- Side panel of a toy robot's head; it fills an opening in the right side and carries a round ear disc.
- Datum: neck axis at the head's underside; x to the robot's left, y rearward, z up, in mm.
- Opening: a band round circles (y, z, radius) (-15.5, 22.5, 7.8), (0, 44.3, 30.3), (15, 44.5, 20.6), (0, 55.6, 10.3), (-11, 51, 12.3). The head bulges to about x = -38 there.
- Two head screws of 2.3 mm run along y at x = -21.5, z = 23 and 59.5. Their bosses leave a gap from y = -8 to -6.
- Ear disc: 32 mm across, centred at (-36, 15, 44.5), its face turned 14° to the rear. Behind it stand a 5 mm screw boss, 3.4 deep, and two 2.8 mm pegs, 1.4 deep, 12.8 in front of and behind the centre.
- A child may pull the disc outward with 90 N.
- Glossy, indoor use; 100,000 a year.

The head's own screws can hold this panel, so it needs none that show. Two lugs reach inward into the gap between the screw bosses. They are 6 mm wide, with 2.6 mm holes, and taper from 2.05 mm thick at the bosses' outer edge to 1.92 at the tip, so the screws pinch them in the 2 mm gap. The disc lies 22 mm behind them, so on their own a 90 N pull would bend each with 45 x 22 = 990 N mm. That is about 230 MPa at the bosses' edge, where ABS bears some 40: they would miss the load nearly sixfold.

So the rim has two tabs, above and below the disc, each 12 mm long and centred at y = 12. They reach 1.2 mm behind the edge of the opening and stand 0.2 mm off the inside of the head's wall; the lugs bend that far at some 2 MPa. The tabs lie 19 mm behind the lugs, so the pull puts 90 x 22 / 19 = 104 N on them. The upper one takes 64 N of that at most, 1.6 mm off the rim, which puts about 23 MPa into the rim's 1.6 mm wall. The head narrows toward the jaw, so further back or further out the lower tab would thin to a feather edge. I ask the head's designer to have the panel put in before the head's rear half, which then slides on from behind, over the tabs.

I mould it in ABS, which takes a polish to match the head. The panel draws sideways, but the lug holes run front to back, so two side pins must form them. The tabs start at the rim's edge and draw with it. Rim and tab together are 3.2 mm thick, but a sink mark there is hidden in the head. The skin is 1.8 mm thick and stands at least 0.3 mm clear of the opening all round.

The ear disc lies in a dished seat, and its screw enters from inside. The peg holes run along the mould's pull instead of square to the tilted seat, so they are slightly long; that avoids more side cores.

The part in CadQuery (millimetres):

```python
"""Right cheek."""

import math
import cadquery as cq

OUT = cq.Vector(1, 0, 0)
REAR = cq.Vector(0, 1, 0)
UP = cq.Vector(0, 0, 1)
WALL = 1.8  # skin
THIN_WALL = 1.6  # rim and seat
DRAFT = 0.7
PIN_DRAFT = 0.55
SHELL_DRAFT = 1.5
CORNER_R = 0.8
SCREW_HOLE_D = 2.6
BOSS_D = 5.0
KEY_D, KEY_DEPTH, KEY_PLAY = 2.8, 1.4, 0.14  # two pegs keep the cap, which is the ear disc, from turning
HEAD_SCREWS = ((21.5, 23), (-21.5, 23), (21.5, 59.5), (-21.5, 59.5))
HEAD_JOINT_Y, LUG = -8, 2
CHEEK = ((11, -38, 34, 32.5, 2.9), (20, -43, 39, 37, 2.9), (32, -46, 44, 40, 2.8), (45, -46, 45, 41, 2.7), (57, -45, 44, 39.7, 2.7), (69, -42, 40, 35, 2.6))
EAR_Y, EAR_Z, EAR_X, EAR_D, EAR_TOE = 15, 44.5, 36, 32, 14
CHEEK_OUTLINE = ((-15.5, 22.5, 7.5), (0, 44.3, 30), (EAR_Y, EAR_Z, 20.3), (0, 55.6, 10), (-11, 51, 12))
CHEEK_RIM_X = 26.5
# the head: z, half width, depth and fullness in front, depth and fullness behind
SKULL = ((0, 11.5, 20, 2.2, 12, 2.2), (2, 18, 28, 2.4, 17, 2.2), (8, 27.5, 36, 2.9, 24, 2.3), (17, 34, 39, 3.4, 31, 2.5),
         (29, 37.5, 40.5, 3.7, 37.5, 2.8), (45, 38, 40.3, 3.7, 41, 3.1), (59, 37, 38, 3.6, 41, 3.1), (68, 34, 33, 3.3, 38, 2.9),
         (75, 27.5, 24, 2.9, 31, 2.6), (78.5, 20, 17, 2.5, 23, 2.3), (80.3, 12, 11, 2.2, 14, 2), (80.8, 7, 6, 2, 8, 2))
BODY_WALL = 2.0  # of the head
TAB_Y, TAB_LENGTH, TAB_REACH, TAB_GAP = 12, 12, 1.6, 0.2  # two tabs hold the rim behind the head's wall
CAP_POCKET = 3.4  # the cap's screw boss sinks so far into its seat


def tan(degrees):
    return math.tan(math.radians(degrees))


def polar(radius, degrees):
    return radius * math.cos(math.radians(degrees)), radius * math.sin(math.radians(degrees))


def grown(circles, by):
    return [(u, v, r + by) for u, v, r in circles]


def corners(width, height, radius, u=0.0, v=0.0):
    """The circles of a rounded rectangle."""
    a, b = width / 2 - radius, height / 2 - radius
    return [(u - a, v - b, radius), (u + a, v - b, radius), (u + a, v + b, radius), (u - a, v + b, radius)]


def band(plane, circles):
    """The closed line that a band takes round the circles, counter-clockwise."""
    normals = []
    for (u0, v0, r0), (u1, v1, r1) in zip(circles, [*circles[1:], circles[0]]):
        normals.append(math.atan2(v1 - v0, u1 - u0) - math.acos((r0 - r1) / math.hypot(u1 - u0, v1 - v0)))
    on = lambda c, a: (c[0] + c[2] * math.cos(a), c[1] + c[2] * math.sin(a))
    for k, circle in enumerate(circles):
        start, end = normals[k - 1], normals[k]
        sweep = (end - start) % math.tau
        plane = plane.lineTo(*on(circle, start)) if k else plane.moveTo(*on(circle, start))
        plane = plane.threePointArc(on(circle, start + sweep / 2), on(circle, end))
    return plane.close()


def prism(x, circles, length, draft=DRAFT):
    """That outline, extruded outwards from x. It narrows by the draft, or widens if this is negative."""
    outline = band(cq.Workplane("YZ", origin=(x, 0, 0)), circles)
    if not draft:
        return outline.extrude(length)
    return band(outline.workplane(offset=length), grown(circles, -length * tan(draft))).loft(ruled=True)


def turned(seat, points):
    """A half section (radius, height), revolved about the seat's normal."""
    across = seat.zDir.cross(cq.Vector(0.3, 0.5, 0.8)).normalized()
    plane = cq.Plane(origin=seat.origin, xDir=across, normal=across.cross(seat.zDir))
    return cq.Workplane(plane).polyline(points).close().revolve(360, (0, 0, 0), (0, 1, 0))


def spacing(a, b):
    return math.hypot(b[0] - a[0], max(abs(v - u) for u, v in zip(a[1:4], b[1:4])))


def running(steps):
    """The distance covered before each step, and after the last."""
    run = [0]
    for step in steps:
        run.append(run[-1] + step)
    return run


def passed(levels, value):
    """How many of the rising levels the value has reached."""
    return sum(level <= value for level in levels)


def through(rows):
    """Closely spaced rows on curves that pass through the given ones and never overshoot them."""
    steps = [spacing(a, b) for a, b in zip(rows, rows[1:])]
    rates = [[(v - u) / h for u, v in zip(a, b)] for a, b, h in zip(rows, rows[1:], steps)]
    slopes = [rates[0], *([2 * p * q / (p + q) if p * q > 0 else 0 for p, q in zip(a, b)] for a, b in zip(rates, rates[1:])), rates[-1]]
    fine = []
    for k, h in enumerate(steps):
        count = math.ceil(h / 0.3)
        for t in (i / count for i in range(count)):
            fine.append([(1 + 2 * t) * (1 - t) ** 2 * a + t * (1 - t) ** 2 * h * p + t * t * (3 - 2 * t) * b + t * t * (t - 1) * h * q
                         for a, b, p, q in zip(rows[k], rows[k + 1], slopes[k], slopes[k + 1])])
    return [*fine, list(rows[-1])]


def between(rows, column, value):
    """The row at which that rising column has the value."""
    k = min(max(passed([row[column] for row in rows], value), 1), len(rows) - 1)
    a, b = rows[k - 1], rows[k]
    t = min(max((value - a[column]) / (b[column] - a[column]), 0), 1)
    return [u + (v - u) * t for u, v in zip(a, b)]


def inset(fine, wall):
    """The rows of the surface that lies one wall further in (further out, if the wall is negative)."""
    reach, way = abs(wall), math.copysign(1, wall)
    z0, z1 = fine[0][0], fine[-1][0]
    rows = []
    for row in fine:
        z = z0 + wall + (row[0] - z0) * (z1 - z0 - 2 * wall) / (z1 - z0)
        ring = [(between(fine, 0, z + reach * math.sin(a)), reach * math.cos(a)) for a in (math.pi * k / 32 for k in range(-16, 17))]
        edge = lambda column, sign: sign * way * min(way * sign * r[column] - gap for r, gap in ring)
        rows.append([z, edge(1, -1), edge(2, 1), max(edge(3, 1), 0.5), ring[16][0][4]])
    return rows


def arch(middle, across, rise, fullness, past):
    """Half an outline that stands on the parting: fullness 2 is an ellipse, 6 nearly square. It leans in by its draft."""
    turns = [k * math.pi / 400 for k in range(401)]
    highs = [abs(math.sin(t)) ** (2 / fullness) if 0 < k < 400 else 0 for k, t in enumerate(turns)]
    lean = min(tan(SHELL_DRAFT) * rise.Length / across.Length, 0.5)
    under = rise.normalized() * past
    fine = [middle - under * (1 - h) + rise * h + across * ((1 - lean * h) * math.copysign(abs(math.cos(t)) ** (2 / fullness), math.cos(t))) for t, h in zip(turns, highs)]
    run = running((b - a).Length for a, b in zip(fine, fine[1:]))
    spots = [(passed(run, s) - 1, s) for s in (run[-1] * k / 16 for k in range(1, 16))]
    points = [fine[0], *(fine[i] + (fine[i + 1] - fine[i]) * ((s - run[i]) / (run[i + 1] - run[i])) for i, s in spots), fine[-1]]
    ways = [((rise + under) * way - across * lean).normalized() * (run[-1] / 16) for way in (1, -1)]
    return cq.Wire.assembleEdges([
        cq.Edge.makeSpline(points, tangents=ways, parameters=list(range(17)), scale=False),
        cq.Edge.makeLine(points[-1], points[0]),
    ])


def sculpt(rows, pull, wall=0.0, past=0.0):
    """Half a smooth body, lofted up Z through rows (z, from, to, depth, fullness). It stands on the plane through the origin that is square to the pull.
    wall: the surface so far inside. past: it runs on so far beyond the parting."""
    fine = inset(through(rows), wall) if wall else through(rows)
    run = running(spacing(a, b) for a, b in zip(fine, fine[1:]))
    fine = [[*row, s] for row, s in zip(fine, run)]
    count = min(3 * len(rows), 30)
    even = [between(fine, 5, run[-1] * k / (count - 1)) for k in range(count)]
    side = REAR if pull.x else OUT
    wires = []
    for z, start, end, depth, fullness, _ in even:
        share = (z - even[0][0]) / (even[-1][0] - even[0][0])
        rise = (pull + UP * (tan(1) * ((1 - share) ** 3 - share ** 3))) * depth
        wires.append(arch(side * ((start + end) / 2) + UP * z, side * ((end - start) / 2), rise, fullness, past))
    return cq.Workplane(obj=cq.Solid.makeLoft(wires))


def cap_keys(d):
    return [side * (d / 2 - 3.2) for side in (1, -1)]


def cap_pad(plane, d):
    """The wall behind a cap's seat."""
    low = -CAP_POCKET - THIN_WALL
    return turned(plane, [(0, low), (BOSS_D / 2 + 1, low), (BOSS_D / 2 + 2.4, -THIN_WALL), (d / 2 + 1, -THIN_WALL), (d / 2 + 4.5, 6), (0, 6)])


def cap_seat(plane, d):
    """The recess that a cap lies in, with the pocket for its boss. Its walls slope by more than the seat is tilted."""
    return turned(plane, [(0, -CAP_POCKET), (BOSS_D / 2 + 0.1, -CAP_POCKET), (BOSS_D / 2 + 1.1, 0), (d / 2 - 0.4, 0), (d / 2 + 2.6, 8), (0, 8)])


def cap_holes(plane, d):
    """For the cap's screw and its two pegs. They run along the mould's pull, so they are long in the way of the tilt."""
    start = plane.origin - plane.zDir * (CAP_POCKET + THIN_WALL / 2) - OUT * 2
    holes = [cq.Workplane("YZ", origin=start.toTuple()).circle((SCREW_HOLE_D + 0.5) / 2).extrude(4)]
    for u in cap_keys(d):
        ends = [plane.toWorldCoords((u, 0, z)) for z in (0.2, -KEY_DEPTH - 0.4)]
        holes.append(prism(ends[0].x - 3.5, [(p.y, p.z, (KEY_D + KEY_PLAY) / 2) for p in ends], 5, 0))
    return holes


# Its X lies along the tilt.
EAR_SEAT = cq.Plane(origin=(EAR_X, EAR_Y, EAR_Z), xDir=(*polar(1, EAR_TOE - 90), 0), normal=(*polar(1, EAR_TOE), 0))


def cheek_lugs():
    return [(x, z) for x, z in HEAD_SCREWS if x > 0]


def cheek_tabs():
    """Above and below the ear disc. They follow the inside of the head's wall, and take a pull on the disc."""
    back = [(z, -half, half, depth, fullness) for z, half, _, _, depth, fullness in SKULL]
    head_room = sculpt(back, REAR, BODY_WALL, 1.0).translate((-TAB_GAP, 0, 0))
    return (
        prism(CHEEK_RIM_X, grown(CHEEK_OUTLINE, TAB_REACH), 8)
        .intersect(prism(CHEEK_RIM_X - 1, corners(TAB_LENGTH, 70, 0.3, TAB_Y, EAR_Z), 10))
        .intersect(head_room)
        .cut(prism(CHEEK_RIM_X - 1, grown(CHEEK_OUTLINE, -THIN_WALL / 2), 12, 0))
    )


def make_left_cheek():
    inside = (
        sculpt(CHEEK, OUT, WALL)
        .intersect(prism(CHEEK_RIM_X - 1, grown(CHEEK_OUTLINE, -THIN_WALL), 20, 1))
        .faces(">X").edges().fillet(CORNER_R)
        .cut(cap_pad(EAR_SEAT, EAR_D))
    )
    cheek = sculpt(CHEEK, OUT).intersect(prism(CHEEK_RIM_X, CHEEK_OUTLINE, 20, 1)).cut(inside)
    for recess in (cap_seat(EAR_SEAT, EAR_D), *cap_holes(EAR_SEAT, EAR_D)):
        cheek = cheek.cut(recess)
    cheek = cheek.union(cheek_tabs())
    # two lugs that the head's screws pass through
    lug_room = sculpt(CHEEK, OUT, 1.0, 1.0)
    for x, z in cheek_lugs():
        lug = prism(x - 3.2, corners(LUG - 0.08, 6, 0.3, HEAD_JOINT_Y + LUG / 2, z), 25, -PIN_DRAFT)
        cheek = cheek.union(lug.intersect(lug_room))
    screws = (
        cq.Workplane("XZ", origin=(0, HEAD_JOINT_Y - 1, 0))
        .pushPoints(cheek_lugs())
        .circle(SCREW_HOLE_D / 2)
        .extrude(-(LUG + 2))
    )
    return cheek.cut(screws)


result = make_left_cheek().mirror("YZ")
```
